- Carries a wire feeder on the side of a robot's upper arm, and the outlets for the user's signals and air.
- Datum: the rear one of two M8 threaded bosses on the arm; x runs forward, y up, z out from their common face. The other boss is at x = 77 mm.
- Feeder: two M8 screws from above, at x = 37 and 142 mm, y = 41 mm, z = 22 mm.
- Outlets: two fittings with M16 × 1.5 threads 30 mm long and bodies 21 mm across, facing forward, with their lines coming from behind.
- A cable clip needs an M5 thread near the rear.
- Load: 360 N in any direction, from 18 kg at 2 g.
- It rides on the arm, so mass counts. Spatter, dust. 1,000 a year.

Mass counts and the shape is a box with thick spots, so I cast it in A356. It is a tray, open toward the arm, with a 6 mm floor and drafted walls 6 to 8 mm thick. Metal is added only where a screw needs it.

Two bosses inside stand on the arm's bosses. The M8 heads are sunk 9 mm, out of the way. Pulled outward at the feeder's holes, 41 mm above the screws, 360 N tips the bracket about the lower edge of those bosses and adds about 1.6 kN, shared by the two screws, far below their preload.

The front end is solid and 30 mm thick. It takes one feeder thread and reaches down to hold both outlets, 25 mm apart, in 28 mm of thread. A shallow 23 mm counterbore gives each a flat seat. The other feeder thread has a boss of its own.

The feeder needs a flat seat. Left as cast, the top would drop 0.9 mm toward the arm by its draft of 1.5°, and the feeder would sit askew and bend its screws. So the top is cast with 3 mm of stock and milled flat at y = 41 mm, in the same clamping as the feeder's threads.

The feet are faced first, and everything else is measured from them.

The part in CadQuery (millimetres):

```python
"""Feeder bracket. The brief's datum lies at x = 58, y = 102, z = 68 here; the axes point the same way."""

import math
import cadquery as cq

DRAFT = 2
STOCK = 3
PITCH = {3: 0.5, 4: 0.7, 5: 0.8, 6: 1, 8: 1.25, 10: 1.5, 12: 1.75, 16: 2}
CLEAR = {3: 3.4, 4: 4.5, 5: 5.5, 6: 6.6, 8: 9, 10: 11, 12: 13.5, 16: 18}

BRACKET_CLIP = (38, 90)
BRACKET_FACE, BRACKET_FLOOR, BRACKET_OUTSIDE, BRACKET_SCREWS = 68, 104, 110, [(58, 102), (135, 102)]
OUTLET_X, OUTLET_Y, OUTLET_Z, EQUIPMENT_X, EQUIPMENT_FACE = (185, 215), 90, (60, 35), (95, 200), 143


def block(x0, x1, y0, y1, r, start, end, draft=DRAFT):
    """A cast body that narrows by its draft from start to end."""
    lean = abs(end - start) * math.tan(math.radians(draft))

    def section(inset, z):
        sketch = cq.Sketch().rect(x1 - x0 - 2 * inset, y1 - y0 - 2 * inset).vertices().fillet(r - inset)
        return sketch.reset().moved(cq.Location((0, 0, z)))

    return (
        cq.Workplane("XY", origin=((x0 + x1) / 2, (y0 + y1) / 2, 0))
        .placeSketch(section(0, start), section(lean, end))
        .loft(ruled=True)
    )


def boss(x, y, radius, start, end):
    height = start - end
    lean = height * math.tan(math.radians(DRAFT))
    return cq.Workplane(obj=cq.Solid.makeCone(radius, radius - lean, height, cq.Vector(x, y, start), cq.Vector(0, 0, -1)))


def feeder_bracket_casting():
    """Carries the wire feeder, and the outlets for the user's signals and air."""
    floor = BRACKET_FLOOR
    room = block(28, OUTLET_X[0], 82, 136, 6, BRACKET_FACE - 4, floor).faces(">Z").edges().fillet(3)
    for x, y, radius in [(*BRACKET_SCREWS[0], 13), (*BRACKET_SCREWS[1], 13), (EQUIPMENT_X[0], 130, 12)]:
        room = room.cut(boss(x, y, radius, floor + 1, 60))

    skin = cq.Workplane("XY")
    for shape in ((21, OUTLET_X[1], 75, EQUIPMENT_FACE + STOCK, 10), (*OUTLET_X, 20, 130, 10)):
        lower = block(*shape, floor, BRACKET_FACE - STOCK, draft=1.5)
        upper = block(*shape, floor, BRACKET_OUTSIDE).faces(">Z").edges().fillet(5)
        body = lower.union(upper)
        skin = skin.union(body) if skin.solids().size() else body
    return skin.cut(room)


# the mounting face and the feeder's seat
machined = cq.Workplane("XY", origin=(0, 0, BRACKET_FACE)).box(300, EQUIPMENT_FACE, 100, centered=False)

outlets = [(z, OUTLET_Y) for z in OUTLET_Z]
bracket = (
    feeder_bracket_casting()
    .intersect(machined)
    .copyWorkplane(cq.Workplane("XY", origin=(0, 0, BRACKET_OUTSIDE)))
    .pushPoints(BRACKET_SCREWS)
    .cboreHole(CLEAR[8], 15, 9)
    .copyWorkplane(cq.Workplane("XY", origin=(0, 0, BRACKET_OUTSIDE)))
    .pushPoints([BRACKET_CLIP])
    .hole(5)
    .copyWorkplane(cq.Workplane("YZ", origin=(OUTLET_X[1], 0, 0)))
    .pushPoints(outlets)
    .cboreHole(16, 23, 2, depth=OUTLET_X[1] - OUTLET_X[0])
)

# Blind threads; the tap drill goes two pitches further.
thread = EQUIPMENT_FACE - 128
bracket = (
    bracket.copyWorkplane(cq.Workplane("ZX", origin=(0, EQUIPMENT_FACE, 0)))
    .pushPoints([(OUTLET_Y, x) for x in EQUIPMENT_X])
    .cboreHole(8 - PITCH[8], 8, thread, depth=thread + 2 * PITCH[8])
)

result = bracket
```
